A field robot's drive line runs between two of these plates, which stand upright on its floor, tie the frame's posts together and keep soil out. With the datum at the floor's top, midway between the axles, two posts of slotted profile stand at 120 mm to front and rear; M4 slot nuts are wanted at heights of 16 and 62 mm. On the outer face, the leg of a 12 mm thick damper frame is fixed at 143 mm to front and rear, by M4 screws at heights of 34 and 58 mm that can be reached only from outside. Each leg brings about 200 N of shock. The axles' bulkheads begin at 177 mm, and on one side a box hangs from 92 mm up. The robot needs two a year.

All fixings lie in one plane, so a flat laser-cut plate does the work without bending or milling. 6061-T6 at 4 mm holds a thread: an M4 has nearly six turns in it. That matters because the damper frames are screwed on from outside, where no nut could be held behind the plate.

The plate is 330 mm long and 76 high. That leaves 12 mm to each bulkhead and 16 mm under the box, and covers all eight fixings.

- Four clear holes of 4.5 mm meet the slot nuts in the posts. Two screws a post, 46 mm apart, stop the frame from racking.
- Four M4 threads take the damper frames. With 200 N on a pair of screws, each carries 100 N in shear.
- The upper corners are rounded to 8 mm, the lower ones to 2 mm.

The plate is the same on both sides of the robot. Its threads are drilled and tapped in a jig after cutting.

The model, in build123d:

```python
"""Side plate."""

from functools import cache
from build123d import *

CLEAR = {3: 3.4, 4: 4.5, 5: 5.5, 6: 6.6, 8: 9.0}
X, Y, Z = Vector(1, 0, 0), Vector(0, 1, 0), Vector(0, 0, 1)
SIDES = (-1, 1)
WHEELBASE = 450
AXLE_Y = WHEELBASE / 2
FLOOR_Z, PLATE_T = 74, 4  # top of the floor above the ground; thickness of the plate
POST_Y = 120
SIDE_HALF, SIDE_TOP, SIDE_SCREWS = 165, 150, (90, 136)
A_REAR_SCREWS = [(82, 108), (82, 132)]


def frame(at, z_dir=Z, x_dir=None):
    """A place whose z axis points along z_dir."""
    z_dir = Vector(z_dir)
    return Plane(origin=Vector(at), x_dir=x_dir or (Y if abs(z_dir.X) > 0.5 else X), z_dir=z_dir).location


def boss(d, length, points=((0, 0, 0),), way=Z, mode=Mode.ADD):
    """A cylinder from each point along way."""
    with Locations(*[frame(p, way) for p in points]):
        Cylinder(d / 2, length, align=(Align.CENTER, Align.CENTER, Align.MIN), mode=mode)


def drilled(d, depth, points=((0, 0, 0),), way=Z):
    boss(d, depth, points, way, Mode.SUBTRACT)


def outline(points):
    """A face through (x, y) or (x, y, corner radius)."""
    corners = [p[:2] for p in points]
    if sum(a[0] * b[1] - b[0] * a[1] for a, b in zip(corners, corners[1:] + corners[:1])) < 0:
        corners.reverse()
    with BuildSketch() as sketch:
        Polygon(*corners, align=None)
        for x, y, radius in (p for p in points if len(p) == 3):
            fillet(sketch.vertices().sort_by_distance((x, y, 0))[0], radius)
    return sketch.sketch


def prism(points, start, end, along="z", mode=Mode.ADD):
    """An outline in (x, y), (y, z) or (x, z), extruded along the third axis."""
    plane, way = {"z": (Plane.XY.offset(start), Z), "x": (Plane.YZ.offset(start), X), "y": (Plane.XZ.offset(-start), Y)}[along]
    extrude(plane * outline(points), amount=end - start, dir=way, mode=mode)


def both_sides(half):
    """A whole outline from its half at +x."""
    return [*half, *[(-p[0], *p[1:]) for p in reversed(half)]]


@cache
def make_side_plate():
    """Drawn flat: x runs along the robot from midway between the axles, y up from the ground, 74 mm below the floor's top."""
    with BuildPart() as plate:
        prism(both_sides([(SIDE_HALF, FLOOR_Z, 2), (SIDE_HALF, SIDE_TOP, 8)]), 0, PLATE_T)
        drilled(CLEAR[4], PLATE_T, [(s * POST_Y, z) for s in SIDES for z in SIDE_SCREWS])
        drilled(4, PLATE_T, [(s * (AXLE_Y - y), z) for s in SIDES for y, z in A_REAR_SCREWS])
    return plate.part


result = make_side_plate()
```
